- Guides six sprung brushes that feed 220 V to a turning slip ring. One a machine, 400 a year.
- Datum: the frame wall's outer face is x 0; y across; z 0 is where the brush caps' tops lie, 38 above the shaft's axis.
- Tracks: 36 across, 10 wide, at x 19 (earth), 33 (neutral), 47 (live).
- Two brushes a track, at y ±5: carbon 5 (y) x 8 (x) x 12, its four long edges chamfered 0.8, 21.6 long with spring and cap. Caps are 9.5 x 6.5 x 0.6, with corners rounded to 1. Each spring pushes with 1.4 N.
- A metal terminal 9 wide lies over each track's caps, held by M3 screws at y ±15.
- Frame wall: two M4 screws at y ±8.5, z −9.
- A shroud 45 wide inside hangs on M3 screws at x 8 and 58, z −9.
- The shaft is hot; carbon dust falls.

The holder separates live metal next to a hot shaft, so it must insulate and not soften. Phenolic laminate does both and can be sawn, milled and tapped, which suits a block with no mould.

The block is 66 x 45 x 18. Its depth leaves 2 above the tracks, and 8.4 of each new carbon is held in its guide. Six pockets of 8.2 x 5.2 go right through; 0.1 of play on each flat side is there to let a carbon follow its track. Their corners are rounded to 1, milled with a 2 mm cutter from both faces, and a carbon's chamfered edges clear them by 0.09. Corners of 1.4, from a stouter cutter, would be too much: the edges would clear by less than 0.01, so a carbon could stick and leave its track.

Round each pocket the top is sunk 0.6, so the caps lie flush and one flat terminal holds down both. Terminals of neighbouring tracks stay 5 apart and their caps 4.5.

All threads are blind and kept out of the pockets. The M4 holes stop 2.8 short of the first brushes, which are the earthed ones. The shroud's threads are in the sides, beyond the row of terminals at both ends.

The part in CadQuery (millimetres):

```python
"""Brush holder."""

import cadquery as cq

PITCH = {3: 0.5, 4: 0.7, 5: 0.8, 6: 1}
TRACKS = (19, 33, 47)
BRUSH_S = 5
BRUSH = (8, 5, 12)
BRUSH_CAP = 0.6
BRUSHES = [(x, i * BRUSH_S) for x in TRACKS for i in (-1, 1)]
HOLDER_L, HOLDER_W, HOLDER_H, HOLDER_SCREW_S = 66, 45, 18, 8.5
STRIP_SCREW_S = 15
SHROUD_SCREW_X = (8, 58)
X, Y, Z = cq.Vector(1, 0, 0), cq.Vector(0, 1, 0), cq.Vector(0, 0, 1)


def tapped(mouth, out, size, depth):
    """Blind thread, drilled three pitches deeper."""
    face = cq.Workplane(cq.Plane(origin=mouth, normal=out))
    thread = face.circle(size / 2).extrude(-depth)
    drill = face.circle((size - PITCH[size]) / 2).extrude(-(depth + 3 * PITCH[size]))
    return thread.union(drill)


HOLDER_SCREWS = [((0, i * HOLDER_SCREW_S, -HOLDER_H / 2), -X, 4, 10) for i in (-1, 1)]
STRIP_SCREWS = [((x, i * STRIP_SCREW_S, 0), Z, 3, 9) for x in TRACKS for i in (-1, 1)]
SHROUD_SCREWS = [((x, i * HOLDER_W / 2, -HOLDER_H / 2), Y * i, 3, 8) for i in (-1, 1) for x in SHROUD_SCREW_X]
HOLDER_HOLES = HOLDER_SCREWS + STRIP_SCREWS + SHROUD_SCREWS
BRUSH_WAY, CAP_SEAT = (BRUSH[0] + 0.2, BRUSH[1] + 0.2, 1), (BRUSH[0] + 2.2, BRUSH[1] + 2.2, 1.5)  # corners of 1 clear the carbons' chamfers

holder = cq.Workplane("XY").box(HOLDER_L, HOLDER_W, HOLDER_H, centered=(False, True, False))
holder = holder.translate((0, 0, -HOLDER_H))
for (length, width, radius), depth in ((BRUSH_WAY, HOLDER_H), (CAP_SEAT, BRUSH_CAP)):
    holder = holder.cut(
        cq.Workplane("XY")
        .pushPoints(BRUSHES)
        .rect(length, width)
        .extrude(-depth)
        .edges("|Z")
        .fillet(radius)
    )
for mouth, out, size, depth in HOLDER_HOLES:
    holder = holder.cut(tapped(mouth, out, size, depth))

result = holder
```
